The deck is the main plate of a low indoor transport robot; 600 are needed a year. From its centre, with y to the rear, 25 mm square posts stand on it at x ±205 and y -312, -182 and 312, and bring down a 100 kg payload. Wheel-arm forks at x ±196, y -182 and casters at x ±203, y 308 carry it from below. The forks' 4 mm plates must find their places for welding. A battery of 172 x 260 mm passes through from above, centred at y 145. It sits in a tub that hangs under the plate on twelve M5 screws at x ±106, with a charger ahead of it whose warm air must rise through the plate. Trays of electronics are screwed on top (M5). Plastic skirts are screwed from outside (M5) to upright faces at x ±225 and y ±380, 16 mm above the underside, at y ±125 and ±275 on the sides and x ±55 and ±135 on the ends. Scanners fill two opposite corners. The air is dry.

The plate must take welds, locate many neighbours and offer upright faces to the skirts. Laser-cut S235 sheet, 2.5 mm thick, does all three with four bends, and is powder-coated with the welded frame.

The middle and rear posts stand within 10 mm of the supports in plan, so their load crosses little sheet. The four edges are bent up 28 mm: they take the skirts' clinch nuts and stiffen the rim. They stop short of the corners, which are cut off at 45° by 60 mm to make room for the scanners.

Slots of 12.2 x 4.2 mm receive the tabs of the 4 mm plates below, with 0.2 mm of play, so these need no measuring in the jig. The battery's opening is 174 x 262 mm, which leaves 1 mm all round. Clinch nuts are pressed into round holes, as 2.5 mm is too thin for a good M5 thread.

The part in CadQuery (millimetres):

```python
"""Deck. The main plate, with four flanges that take the skirts. The origin is on the floor under its centre, 214 below its underside; +x is the robot's left."""

from math import cos, radians, sin, sqrt
import cadquery as cq

AXLE_Y = 38
CASTER_X = 203
REAR_SWIVEL_Y = 308
PIVOT_Y = AXLE_Y - 220
WALL = 3
MOUNT_X = 205
MOUNT_Y = 312
SKIRT_X, SKIRT_Y, CORNER_CUT = 280, 435, 72
SIDE_HALF, END_HALF = SKIRT_Y - CORNER_CUT, SKIRT_X - CORNER_CUT
FLANGE_Z = 240
LEDGE_DEPTH = 52
SKIRT_SCREW_Z, SIDE_SCREWS, END_SCREWS = 230, (-275, -125, 125, 275), (-135, -55, 55, 135)
SCANNER_INSET = 48
BRACKET_TAB_X = 34
ROLL_JACKS = [(-43, -39), (43, -39)]
THICK_SHEET = 2.5
PLATE = 3
THICK_PLATE = 4
DECK_Z = 214
DECK_X, DECK_Y, DECK_CHAMFER = SKIRT_X - LEDGE_DEPTH - WALL, SKIRT_Y - LEDGE_DEPTH - WALL, 60
CORNER_EDGE = (DECK_X + DECK_Y - DECK_CHAMFER - SKIRT_X - SKIRT_Y + 2 * SCANNER_INSET) / sqrt(2)  # the deck's edge in a corner frame
TUBE = 25
TUBE_R = 3
POST_EDGE = (MOUNT_X + MOUNT_Y + TUBE - 2 * TUBE_R - SKIRT_X - SKIRT_Y + 2 * SCANNER_INSET) / sqrt(2) + TUBE_R  # a corner post's, likewise
TAB, TAB_PLAY, CORNER_TAB_X = 12, 0.2, 24  # flat pieces find their places by tabs in slots; the tubes stand in the welding jig
GUSSET_TAB = 40
CASTER_RIB_TABS = (GUSSET_TAB, 145)
BUTTON_XS = (-29, 1)
BUTTON_SCREWS = [(x, CORNER_EDGE - 9) for x in BUTTON_XS]
GLAND_X = 4
MAINS_HOLE = 13
MAINS_UP_Y = -82
MAINS_DOWN = (55, -1)
CLINCH = {3: (4.2, 6.3, 1.5), 4: (5.4, 7.9, 2), 5: (6.4, 8.7, 2), 6: (8.7, 11, 4)}  # shank, body, height
TUB_X = 92
TUB_SCREWS = [(s * (TUB_X + 14), y) for s in (1, -1) for y in (-345, -220, -100, 100, 220, 345)]
GROMMET_HOLE = 36
DECK_GROMMETS = [(140, 12), (-140, 12), (65, -325), (-65, -325)]
ARM_X = 196
LUG_W = 80
BUFFERS = {"Nose buffer": (10, -74), "Buffer": (25, 109)}  # height, and how far behind the pivot
RIB_TABS = (172, 200)
BRACE_Y, RIB_Y, STAY_Y = PIVOT_Y - (LUG_W + THICK_PLATE) / 2, PIVOT_Y + (LUG_W + THICK_PLATE) / 2, 124
TRAY_FOOT = 20
FRONT_TRAY_Y, FRONT_TRAY, FRONT_TRAY_SCREW_Y = -152, (336, 280), 125  # span between the feet, width
PILLARS = [(50, -FRONT_TRAY_SCREW_Y), (-50, -FRONT_TRAY_SCREW_Y), (15, 0), (-50, 0)]
SIDE_TRAY_AT, SIDE_TRAY, SIDE_TRAY_SCREW_X = (143, 160), (214, 94), 20
BATTERY_Y, BATTERY, BATTERY_PLAY = 145, (172, 260, 170), 1
STRAP_SPAN = 268
CAMERA_RISER_Y = -370
CAMERA_SCREW_X = 22
SPEAKER_AT = (-40, 351)
SPEAKER_PITCH = 32
CAMERA_SCREWS = [(s * CAMERA_SCREW_X, CAMERA_RISER_Y + 18) for s in (1, -1)]
STRAP_SCREWS = [(0, BATTERY_Y + s * (STRAP_SPAN / 2 + 11)) for s in (1, -1)]
BUFFER_SPOTS = [(s * ARM_X, PIVOT_Y + reach) for _, reach in BUFFERS.values() for s in (1, -1)]


def corner_frame(sx, sy):
    """On the deck's underside: X runs along the cut corner, Y out of it."""
    return cq.Plane((sx * (SKIRT_X - SCANNER_INSET), sy * (SKIRT_Y - SCANNER_INSET), DECK_Z), (sy, -sx, 0), (0, 0, 1))


def grid(dx, dy, x=0, y=0):
    return [(x + sx * dx / 2, y + sy * dy / 2) for sx in (1, -1) for sy in (1, -1)]


def ring_of(diameter, count, start=0):
    return [(diameter / 2 * cos(radians(start + 360 * k / count)), diameter / 2 * sin(radians(start + 360 * k / count))) for k in range(count)]


def plan(frame, points):
    """Points of a corner frame, seen from above."""
    return [frame.toWorldCoords(p).toTuple()[:2] for p in points]


SCANNER_CORNERS, BUTTON_CORNER, CHARGE_CORNER = [corner_frame(1, -1), corner_frame(-1, 1)], corner_frame(-1, -1), corner_frame(1, 1)
FRONT_TRAY_FEET = grid(FRONT_TRAY[0] + TRAY_FOOT + 2, 2 * FRONT_TRAY_SCREW_Y, 0, FRONT_TRAY_Y)
SIDE_TRAY_FEET = [p for s in (1, -1) for p in grid(2 * SIDE_TRAY_SCREW_X, SIDE_TRAY[0] + TRAY_FOOT + 2, s * SIDE_TRAY_AT[0], SIDE_TRAY_AT[1])]
TRAY_SCREWS = FRONT_TRAY_FEET + SIDE_TRAY_FEET
PILLAR_SPOTS = [(u, FRONT_TRAY_Y + v) for u, v in PILLARS]
JACK_SPOTS = [p for frame in SCANNER_CORNERS for p in plan(frame, ROLL_JACKS)]
BUTTON_FEET = plan(BUTTON_CORNER, BUTTON_SCREWS)
DECK_NUTS = TRAY_SCREWS + CAMERA_SCREWS + STRAP_SCREWS + BUTTON_FEET + JACK_SPOTS + PILLAR_SPOTS
MAINS_SPOTS = plan(CHARGE_CORNER, [(GLAND_X, MAINS_UP_Y)]) + [MAINS_DOWN]
BRIDGE_SLOTS = [(s * u, y) for y in (BRACE_Y, RIB_Y, STAY_Y) for u in RIB_TABS for s in (1, -1)]
GUSSET_SLOTS = [(s * (CASTER_X - TUBE / 2 - GUSSET_TAB), REAR_SWIVEL_Y) for s in (1, -1)]
CASTER_RIB_SLOTS = [(s * CASTER_X, REAR_SWIVEL_Y - TUBE / 2 - u) for s in (1, -1) for u in CASTER_RIB_TABS]
SCANNER_EAR = [(22, CORNER_EDGE - 1), (22, CORNER_EDGE), (38, -31, 3), (52, -31, 5), (52, -48, 8), (44, -61), (40, -61)]  # under each levelling screw
SPEAKER_SCREWS = grid(SPEAKER_PITCH, SPEAKER_PITCH, *SPEAKER_AT)

t = THICK_SHEET
x, y, cut = DECK_X - 2 * t, DECK_Y - 2 * t, DECK_CHAMFER - 4 * t
underside = cq.Workplane("XY", origin=(0, 0, DECK_Z))
deck = underside.rect(2 * x, 2 * y).extrude(t).edges("|Z").chamfer(cut)

ear = cq.Workplane("XY").polyline([p[:2] for p in SCANNER_EAR]).close().extrude(t)
for u, v, r in [p for p in SCANNER_EAR if len(p) > 2]:
    ear = ear.edges(cq.selectors.NearestToPointSelector((u, v, t / 2))).fillet(r)
for frame in SCANNER_CORNERS:
    for side in (ear, ear.mirror("YZ")):
        deck = deck.union(cq.Workplane(obj=side.val().moved(frame.location)))
for frame in (BUTTON_CORNER, CHARGE_CORNER):
    deck = deck.union(cq.Workplane(frame).moveTo(CORNER_TAB_X, CORNER_EDGE).rect(TAB, 2 * (PLATE - TAB_PLAY)).extrude(t))

# slots for the tabs
for frame in SCANNER_CORNERS:
    spots = [(s * BRACKET_TAB_X, POST_EDGE + THICK_PLATE / 2) for s in (1, -1)]
    deck = deck.cut(cq.Workplane(frame).pushPoints(spots).rect(TAB + TAB_PLAY, THICK_PLATE + TAB_PLAY).extrude(t))
for spots, length, width in (
    (BRIDGE_SLOTS, TAB + TAB_PLAY, THICK_PLATE + TAB_PLAY),
    (GUSSET_SLOTS, TAB + TAB_PLAY, THICK_SHEET + TAB_PLAY),
    (CASTER_RIB_SLOTS, THICK_SHEET + TAB_PLAY, TAB + TAB_PLAY),
):
    deck = deck.cut(underside.pushPoints(spots).rect(length, width).extrude(t))

for at_y, length, width, r in (
    (BATTERY_Y, BATTERY[0] + 2 * BATTERY_PLAY, BATTERY[1] + 2 * BATTERY_PLAY, 4),
    (FRONT_TRAY_Y + 60, 150, 90, 12),  # air from the charger
    (FRONT_TRAY_Y - 60, 150, 90, 12),
):
    deck = deck.cut(underside.center(0, at_y).rect(length, width).extrude(t).edges("|Z").fillet(r))

grille = [SPEAKER_AT, *((SPEAKER_AT[0] + u, SPEAKER_AT[1] + v) for u, v in ring_of(22, 6))]
for diameter, centres in (
    (CLINCH[5][0], DECK_NUTS + TUB_SCREWS),
    (CLINCH[6][0], BUFFER_SPOTS),
    (GROMMET_HOLE, DECK_GROMMETS),
    (7, grille),
    (CLINCH[3][0], SPEAKER_SCREWS),
    (MAINS_HOLE, MAINS_SPOTS),
):
    deck = deck.cut(underside.pushPoints(centres).circle(diameter / 2).extrude(t))

# 0 front, 1 left, 2 rear, 3 right
for k in range(4):
    reach, half, screws = ((DECK_Y, END_HALF, END_SCREWS), (DECK_X, SIDE_HALF, SIDE_SCREWS))[k % 2]
    flange = (
        cq.Workplane("XZ")
        .moveTo(reach - 3 * t, DECK_Z)
        .lineTo(reach - 2 * t, DECK_Z)
        .tangentArcPoint((2 * t, 2 * t))
        .lineTo(reach, FLANGE_Z + 2)
        .lineTo(reach - t, FLANGE_Z + 2)
        .lineTo(reach - t, DECK_Z + 2 * t)
        .tangentArcPoint((-t, -t))
        .lineTo(reach - 3 * t, DECK_Z + t)
        .close()
        .extrude(half - LEDGE_DEPTH - WALL, both=True)
    )
    nuts = cq.Workplane("YZ").pushPoints([(u, SKIRT_SCREW_Z) for u in screws]).circle(CLINCH[5][0] / 2).extrude(reach + 1)
    deck = deck.union(flange.cut(nuts).rotate((0, 0, 0), (0, 0, 1), 90 * k - 90))

result = deck
```
